- Centre length, 3,300 mm, of a three-part bed for a fast linear axis. 20 a year; the outer lengths share its section.
- Datum: underside and centre line. Two rails, 20 mm wide, at ±67 mm with M5 screws every 60 mm; their seats are 10 mm above the magnets' seat.
- Magnet tracks, 80 mm wide, M4 rows at ±35 mm. They are pulled up with 1,640 N over 224 mm of length and must slide into place safely.
- Supports under both ends and the middle, 1,657 mm apart, each with a slide sheet 340 mm long on which the bed lies. Clamp noses, 6 mm high and 5 mm deep, grip 8 mm up each side, 210 mm apart. Two 6 mm dowels at ±87 mm pin the middle.
- Moving load 32 kg; sag under 0.8 mm.
- The rear side carries a 10 mm encoder tape and switches on slot 5 nuts.
- Two splice bars, 13 mm wide, bridge each joint to the outer lengths at ±87.75 mm. Their M5 screws sit 25 and 65 mm from the joint.

Everything along this bed is constant in section, so it is extruded in 6063. One die serves all three lengths, and grooves for clamps, tape and switch nuts come free.

It is a trough 210 mm wide with 52 mm walls, which give most of its stiffness. With 1,317 mm clear between supports, the load sags 314 × 1,317³ / (48 × 69,000 × 560,000) = 0.39 mm. The bed, rails and magnets add about 0.2 mm.

The floor is 13 mm, and 14 mm under the magnets. Spanning 107 mm between the rail ledges, it lifts about 0.015 mm under the magnet pull. Kerbs at ±40.3 mm guide each track with 0.3 mm of play a side while it is pushed toward the last one.

An extrusion isn't straight enough for rails. Seats and side shoulders therefore have stock, and are ground after powder coating, which also clears the coat there. Screw holes follow. Reamed holes in the end faces hold dowels that pilot the outer lengths.

The model, in build123d:

```python
"""Middle base."""

import math
from itertools import accumulate
from typing import NamedTuple
from build123d import *

INCH = 25.4
DOWN = (0, 0, -1)
UP = (0, 0, 1)
NEAR = (-1, 0, 0)
FAR = (1, 0, 0)
HANGING = (Align.CENTER, Align.CENTER, Align.MAX)
SIDES = (-1, 1)
PITCH = {3: 0.5, 4: 0.7, 5: 0.8, 6: 1, 8: 1.25, 10: 1.5, 12: 1.75, 16: 2, 25: 1.5}
CLEAR = {3: 3.4, 4: 4.5, 5: 5.5, 6: 6.6, 8: 9, 10: 11, 12: 13.5, 16: 17.5}
DOWEL_D, DOWEL_L = 6, 20  # shut in between two blind holes
DOWEL_PLAY = 0.3  # in an end face a dowel is m6 in H7, and pilots the next piece with this play
SECTIONS, BAYS = 4, 3
SECTION_L = 2500
TUBE = 2.375 * INCH
STAND_L = SECTIONS * SECTION_L
NODES = [(k / BAYS - 0.5) * (SECTION_L - TUBE) for k in range(BAYS + 1)]  # legs of the stand under the bed, from the middle of each stand section
SECTION_MIDS = [(k + 0.5) * SECTION_L for k in range(SECTIONS)]
ANCHOR_STATION = 3
CROSS_ALONGS = [mid + x for mid in SECTION_MIDS for x in NODES]
STATIONS = [*(CROSS_ALONGS[k] for k in (0, 2, 5)), STAND_L / 2, *(CROSS_ALONGS[k] for k in (10, 13, 15))]
SADDLE_T = 25
ANCHOR_DOWEL_Y = 87
BASE_LENGTHS = (3600, 3300, 3600)  # joints over the third and fifth of the whole bed's seven supports
BASE_L = sum(BASE_LENGTHS)
BASE_ENDS = list(accumulate(BASE_LENGTHS, initial=(STAND_L - BASE_L) / 2))
BASE_W, WALL_H, WALL_T = 210, 52, 10
SIDE = BASE_W / 2
FLOOR_T, TRACK_SEAT, TRACK_SEAT_W, LEDGE_H, LEDGE_W, GUTTER_H, SHOULDER_H, RELIEF = 13, 14, 78, 24, 27, 20, 3.5, 0.7
KERB_Y, KERB_W, KERB_TOP, KERB_LEAD = 40.3, 3, 17, 1  # the magnet tracks slide to their places between two kerbs
GROOVE_Z, GROOVE_H, GROOVE_DEEP = 8, 7, 6
T_SLOT_Z, T_SLOT_OPEN, T_SLOT_W, T_SLOT_LIP, T_SLOT_DEEP = 26, 5.2, 9, 1.8, 6.3  # profile slot 5
TAPE_Z = 42
TAPE_W = 10
TAPE_SEAT = 1
TAPE_PLAY = 1
SPLICE_Y = 87.75
SPLICE_SCREWS = (-65, -25, 25, 65)
END_SCREWS = [(side * y, z) for side in SIDES for y, z in ((40, 7), (85, 13))]
END_WALL_SCREWS = [(side * (SIDE - (WALL_T + TAPE_SEAT) / 2), 45) for side in SIDES]  # for the end plates, on the outer lengths only
END_DOWELS = [(side * 62, 12) for side in SIDES]
RAIL_Y = 67
RAIL_W = 20
RAIL_PITCH = 60
TRACK_COUNT = 27
TRACK_L = 384
YOKE_T = 5
TRACK_HOLES = (96, 70)
TRACK_SHIFT = 12  # of its holes, so that a track turned round takes no screw
TRACK_MIDS = [STAND_L / 2 + (k - TRACK_COUNT // 2) * TRACK_L for k in range(TRACK_COUNT)]
BASE_BOND = (945, 87)


class Holes(NamedTuple):
    """Like holes: their mouths, the way they run, and the diameter or thread size with its depth."""

    name: str
    spots: list
    way: tuple
    d: float
    depth: float
    kind: str = "drilled"
    blind: bool = False
    bore: tuple = (0, 0)
    sink: float = 0

    @property
    def pilot(self):
        """Diameter and depth of the drilling before a tap or reamer."""
        if self.kind == "tapped":
            return math.ceil(round((self.d - PITCH[self.d]) * 10, 3)) / 10, self.depth + 3 * PITCH[self.d] * self.blind
        return self.d - 0.1 * (self.kind == "reamed"), self.depth


def grid(pitches, counts=(2, 2), centre=(0, 0)):
    return [(centre[0] + (i - (counts[0] - 1) / 2) * pitches[0], centre[1] + (j - (counts[1] - 1) / 2) * pitches[1]) for i in range(counts[0]) for j in range(counts[1])]


def mouths(holes):
    return [Plane(spot, z_dir=-Vector(holes.way)).location for spot in holes.spots]


def drill(*patterns):
    """Cuts hole patterns into the part that is being built."""
    for holes in patterns:
        with Locations(*mouths(holes)):
            Cylinder(holes.d / 2, holes.depth, align=HANGING, mode=Mode.SUBTRACT)
            if holes.pilot[1] > holes.depth:
                Cylinder(holes.pilot[0] / 2, holes.pilot[1], align=HANGING, mode=Mode.SUBTRACT)
            if holes.bore[0]:
                Cylinder(holes.bore[0] / 2, holes.bore[1], align=HANGING, mode=Mode.SUBTRACT)
            if holes.sink:
                Cone(holes.d / 2, holes.sink / 2, (holes.sink - holes.d) / 2, align=HANGING, mode=Mode.SUBTRACT)


ANCHOR_DOWEL_HOLES = Holes("anchor dowels", [(0, side * ANCHOR_DOWEL_Y, SADDLE_T) for side in SIDES], DOWN, DOWEL_D, DOWEL_L / 2 + 0.5, "reamed", blind=True)
TRACK_SCREW_HOLES = Holes("track screws", [(x, y, YOKE_T) for x, y in grid(TRACK_HOLES, (4, 2), (TRACK_SHIFT, 0))], DOWN, CLEAR[4], YOKE_T)


def base_outline(stock=0.0):
    """The trough's section, with stock on the faces that are ground. Each rail has a datum shoulder; both are ground in one clamping."""
    groove = [(SIDE + stock, -stock), (SIDE + stock, GROOVE_Z), (SIDE - GROOVE_DEEP, GROOVE_Z), (SIDE - GROOVE_DEEP, GROOVE_Z + GROOVE_H), (SIDE, GROOVE_Z + GROOVE_H)]
    slot = [(SIDE, T_SLOT_OPEN / 2), (SIDE - T_SLOT_LIP, T_SLOT_OPEN / 2), (SIDE - T_SLOT_LIP, T_SLOT_W / 2), (SIDE - T_SLOT_DEEP, T_SLOT_W / 2)]
    tape = [(SIDE, (TAPE_W + TAPE_PLAY) / 2), (SIDE - TAPE_SEAT + stock, (TAPE_W + TAPE_PLAY) / 2)]
    rear_wall = [(y, z + side * half) for z, points in ((T_SLOT_Z, slot), (TAPE_Z, tape)) for side in SIDES for y, half in points[::-side]]
    outer, inner, datum = RAIL_Y + LEDGE_W / 2, RAIL_Y - LEDGE_W / 2, RAIL_Y + RAIL_W / 2
    crest = [(SIDE, WALL_H - 2), (SIDE - 2, WALL_H), (SIDE - WALL_T, WALL_H), (SIDE - WALL_T, GUTTER_H), (outer, GUTTER_H)]
    relief = [(datum + RELIEF, LEDGE_H + RELIEF), (datum + RELIEF, LEDGE_H - RELIEF), (datum - 2 * RELIEF, LEDGE_H - RELIEF), (datum - 2 * RELIEF, LEDGE_H + stock)]
    shoulder = [(outer, LEDGE_H + SHOULDER_H), (datum - stock, LEDGE_H + SHOULDER_H), (datum - stock, LEDGE_H + RELIEF), *relief]
    kerb = [(KERB_Y + KERB_W, FLOOR_T), (KERB_Y + KERB_W, KERB_TOP), (KERB_Y + KERB_LEAD, KERB_TOP), (KERB_Y, KERB_TOP - KERB_LEAD), (KERB_Y, FLOOR_T)]
    floor = [(inner, LEDGE_H + stock), (inner, FLOOR_T), *kerb, (TRACK_SEAT_W / 2, FLOOR_T), (TRACK_SEAT_W / 2, TRACK_SEAT + stock)]
    return groove + rear_wall + crest + shoulder + floor + [(-y, z) for y, z in (groove + crest + shoulder + floor)[::-1]]


def base_holes(k):
    """The holes of the k-th base length, which starts at x = 0."""
    start, length = BASE_ENDS[k], BASE_LENGTHS[k]
    rails = [(x, y, LEDGE_H) for x, y in grid((RAIL_PITCH, 2 * RAIL_Y), (length // RAIL_PITCH, 2), (length / 2, 0))]
    tracks = [(mid + x - start, y, TRACK_SEAT) for mid in TRACK_MIDS for x, y, _ in TRACK_SCREW_HOLES.spots]
    splices = [(joint + x - start, side * SPLICE_Y, GUTTER_H) for joint in BASE_ENDS[1:-1] for x in SPLICE_SCREWS for side in SIDES]
    patterns = [Holes("rails", rails, DOWN, 5, 13, "tapped", blind=True),
                Holes("magnet tracks", [p for p in tracks if 0 < p[0] < length], DOWN, 4, 8.5, "tapped", blind=True),
                Holes("splice bars", [p for p in splices if 0 < p[0] < length], DOWN, 5, 13, "tapped", blind=True)]
    if k == 0:
        patterns.append(Holes("earth lead", [(BASE_BOND[0] - start, BASE_BOND[1], 0)], UP, 5, 12, "tapped", blind=True))
    if k == 1:
        patterns.append(ANCHOR_DOWEL_HOLES._replace(spots=[(STATIONS[ANCHOR_STATION] - start, side * ANCHOR_DOWEL_Y, 0) for side in SIDES], way=UP))
    for x, way in ((0, FAR), (length, NEAR)):
        outer_end = start + x in (BASE_ENDS[0], BASE_ENDS[-1])
        dowels = Holes("dowels", [(x, y, z) for y, z in END_DOWELS], way, DOWEL_D, DOWEL_L / 2 + 1, "reamed", blind=True)
        patterns.append(dowels if outer_end or k == 1 else dowels._replace(d=DOWEL_D + DOWEL_PLAY, kind="drilled"))
        if outer_end:
            patterns.append(Holes("end plate", [(x, y, z) for y, z in END_SCREWS], way, 5, 16, "tapped", blind=True))
            patterns.append(Holes("end plate, walls", [(x, y, z) for y, z in END_WALL_SCREWS], way, 4, 16, "tapped", blind=True))
    return patterns


k = 1

with BuildPart() as base:
    with BuildSketch(Plane.YZ):
        Polygon(*base_outline(), align=None)
    extrude(amount=BASE_LENGTHS[k])
    drill(*base_holes(k))

result = base.part
```
